A tow tractor's sheet-metal tower needs its right wall, including the rounded corners into the front and back faces. Points are given as right of centreline / rearward from the front axle / up from the road, in mm. The wall's plane passes through 464 / 168 / 573, 446 / −153 / 723 and 442 / 170 / 1355; the first two mark its crease with the body below.

The front face runs from −185 / 735 to −15 / 1285 (rearward / up), the back face from 202 / 605 to 170 / 1355. The roof slopes up from −15 / 1285 to 100 / 1355 and runs level to 170 / 1355; its panels turn 45 mm down to meet the wall. Three M6 screws hold a console against the front face, 348 mm off centre at heights 790, 970 and 1150. A rear hatch with its frame reaches 386 mm off centre. Expect rain and a 300 N push; 100 a year.

A seam on a rounded corner is slow to grind, so I bend both corners into this panel and put the seams on the flat faces. It is 2 mm DC01 sheet, laser cut, bent twice to a 35 mm outside radius and welded to its neighbours, then painted, since bare DC01 rusts in the rain.

The front return runs in to 334 mm from the centreline. That puts the three 6.6 mm console holes 14 mm from its edge, on flat metal. The back return stops at 396 mm, 10 mm outside the hatch frame, so the hatch seats on one unbroken sheet.

The lower edge follows the sloping crease, from 573 mm height at the back to 723 mm at the front. The top edge stops 45 mm below the roof faces to meet the roof panels. Both bends stiffen the wall against a push.

CAD program (FreeCAD, mm):

```python
"""Right tower side. x: to the vehicle's left, so this wall lies at negative x; y: rearward from the front axle; z: up from the road."""

import FreeCAD as App
import Part
from FreeCAD import Vector

WHEELBASE = 980
SKIN = 2
SKIN_R = 35
SLIT = 0.5
HALF_WIDTH = 478
WAIST_Z = 448
NOSE_Y = -340
DECK_Z = 605
ROOF_Z = 1355
CHIN, KNEE, BROW_FOOT, BROW_TOP = (NOSE_Y, 455), (-185, 735), (-15, 1285), (100, ROOF_Z)
NAPE, TOWER_FOOT = (170, ROOF_Z), (202, DECK_Z)
DECK_HALF, TOWER_HALF = 460, 442  # half widths at the deck and at the roof
CREASE_REAR, CREASE_FRONT = (168, 573), (-153, 723)  # where the tower's wall leaves the shoulder
RAKE_SEAM = 334
BACK_SEAM = 396
ROOF_LAP = 45
CONSOLE_SCREW_X, CONSOLE_SCREW_Z = 348, (790, 970, 1150)  # in line with the rear hatch, through which the screws are driven
CLEAR = {3: 3.4, 4: 4.5, 5: 5.5, 6: 6.6, 8: 9, 10: 11, 12: 13.5, 16: 17.5}
UP = Vector(0, 0, 1)
LEFT = Vector(1, 0, 0)

s = -1  # right


def across(a, b):
    """The plane through two (y, z) points of the side view, taken clockwise from the nose."""
    return Part.Plane(Vector(0, *a), Vector(0, a[1] - b[1], b[0] - a[0]))


def through(a, b, c):
    return Part.Plane(a, (b - a).cross(c - a))


def at_x(x):
    return Part.Plane(Vector(x, 0, 0), LEFT)


def at_z(z):
    return Part.Plane(Vector(0, 0, z), UP)


def offset(plane, d):
    """The parallel plane at distance d along the normal."""
    return Part.Plane(plane.Position + plane.Axis * d, plane.Axis)


def meet(*planes):
    """The point that three planes share."""
    a, b, c = (p.Axis for p in planes)
    u, v, w = (p.Axis.dot(p.Position) for p in planes)
    return (b.cross(c) * u + c.cross(a) * v + a.cross(b) * w) * (1 / a.dot(b.cross(c)))


def mitre(a, b, gap=0):
    """The plane that halves the crease between two faces, drawn back into the first by gap."""
    way = (b.Axis - a.Axis).normalize()
    return Part.Plane(meet(a, b, Part.Plane(a.Position, a.Axis.cross(b.Axis))) - way * gap, way)


def valley(a, b):
    """The plane, square to face a, through its hollow crease with b."""
    edge = a.Axis.cross(b.Axis)
    return Part.Plane(meet(a, b, Part.Plane(a.Position, edge)), edge.cross(a.Axis))


def run_out(a, b, radius):
    """The plane, square to face a, where its rounded edge toward b begins."""
    return valley(offset(a, -radius), offset(b, -radius))


def shoulder_x(z):
    return HALF_WIDTH + (DECK_HALF - HALF_WIDTH) * (z - WAIST_Z) / (DECK_Z - WAIST_Z)


BEVEL = across(CHIN, KNEE)
RAKE = across(KNEE, BROW_FOOT)
BROW = across(BROW_FOOT, BROW_TOP)
ROOF = at_z(ROOF_Z)
BACK = across(NAPE, TOWER_FOOT)
DECK = at_z(DECK_Z)
SHOULDER = Part.Plane(Vector(s * HALF_WIDTH, 0, WAIST_Z), Vector(s * (DECK_Z - WAIST_Z), 0, HALF_WIDTH - DECK_HALF))
WALL = through(*[Vector(s * shoulder_x(z), y, z) for y, z in (CREASE_REAR, CREASE_FRONT)], Vector(s * TOWER_HALF, *NAPE))


def corners(face, rims):
    """The outline of a face's inner side, between planes that go round it."""
    return [meet(offset(face, -SKIN), a, b) for a, b in zip(rims[-1:] + rims, rims)]


def polygon(points):
    return Part.Face(Part.makePolygon(points + points[:1]))


def flange(face, to, radius, root, ends, rims):
    """A rounded edge from the line `root` on one face, and the flat beyond it."""
    land = corners(to, [run_out(to, face, radius), *rims])
    n, m = face.Axis, to.Axis
    length = (root[1] - root[0]).Length
    along = (root[1] - root[0]).normalize()
    spare = 4 * radius
    axis = root[0] - n * (radius - SKIN) - along * spare

    # inner and outer side of the bend
    curves = []
    for lift in (0, SKIN):
        r = radius - SKIN + lift
        arc = Part.Arc(axis + n * r, axis + (n + m).normalize() * r, axis + m * r).toShape()
        curve = arc.extrude(along * (length + 2 * spare))
        for near, far, centre, way in zip(root, (land[1], land[0]), ends, (along * -1, along)):
            out = through(centre, near + n * lift, far + m * lift).Axis
            if out.dot(way) < 0:
                out = out * -1
            curve = curve.cut(Part.makeCylinder(WHEELBASE, WHEELBASE, centre, out))
        curves.append(curve.Faces[0])

    # the end arcs are the first and the last edge along the bend
    inner, outer = (sorted(c.Edges, key=lambda e: e.CenterOfMass.dot(along)) for c in curves)
    bend = Part.Compound(curves + [
        Part.makeRuledSurface(inner[0], outer[0]),
        Part.makeRuledSurface(inner[-1], outer[-1]),
        polygon([root[0], root[1], root[1] + n * SKIN, root[0] + n * SKIN]),
        polygon([land[1], land[0], land[0] + m * SKIN, land[1] + m * SKIN]),
    ])
    bend.sewShape()
    return [Part.makeSolid(bend.Shells[0]), polygon(land).extrude(m * SKIN)]


def panel(face, *rims):
    """A sheet under a face. Each rim, in order round it, is a cut edge (a plane) or a flange: (face, radius, planes round the flange)."""
    bent = [isinstance(rim, tuple) for rim in rims]
    lines = [run_out(face, *rim[:2]) if b else rim for rim, b in zip(rims, bent)]
    points, count = corners(face, lines), len(rims)
    sheet = polygon(points).extrude(face.Axis * SKIN)
    for k in (k for k in range(count) if bent[k]):
        to, radius, *round_it = rims[k]
        root = [points[k], points[(k + 1) % count]]
        ends = [meet(offset(face, -radius), offset(to, -radius), lines[(k - way) % count]) for way in (1, -1)]
        for piece in flange(face, to, radius, root, ends, round_it):
            sheet = sheet.fuse(piece)
    return sheet.removeSplitter()


CONSOLE_SCREW_AT = [meet(RAKE, at_x(s * CONSOLE_SCREW_X), at_z(z)) for z in CONSOLE_SCREW_Z]


def drill(shape, places, way, d, reach=2 * SKIN):
    """Plain holes that run `reach` to both sides of each place."""
    for place in places:
        shape = shape.cut(Part.makeCylinder(d / 2, 2 * reach, place - way * reach, way))
    return shape


brow, roof = offset(BROW, -ROOF_LAP), offset(ROOF, -ROOF_LAP)
side = panel(WALL, valley(WALL, SHOULDER),
             (RAKE, SKIN_R, mitre(RAKE, BEVEL, -SLIT), at_x(s * RAKE_SEAM), mitre(RAKE, BROW, SLIT / 2)), mitre(RAKE, BROW, SLIT / 2), brow, roof,
             mitre(BACK, ROOF, SLIT / 2), (BACK, SKIN_R, mitre(BACK, ROOF, SLIT / 2), at_x(s * BACK_SEAM), DECK))
side = drill(side, CONSOLE_SCREW_AT, RAKE.Axis, CLEAR[6])

result = side
Part.show(result)
```
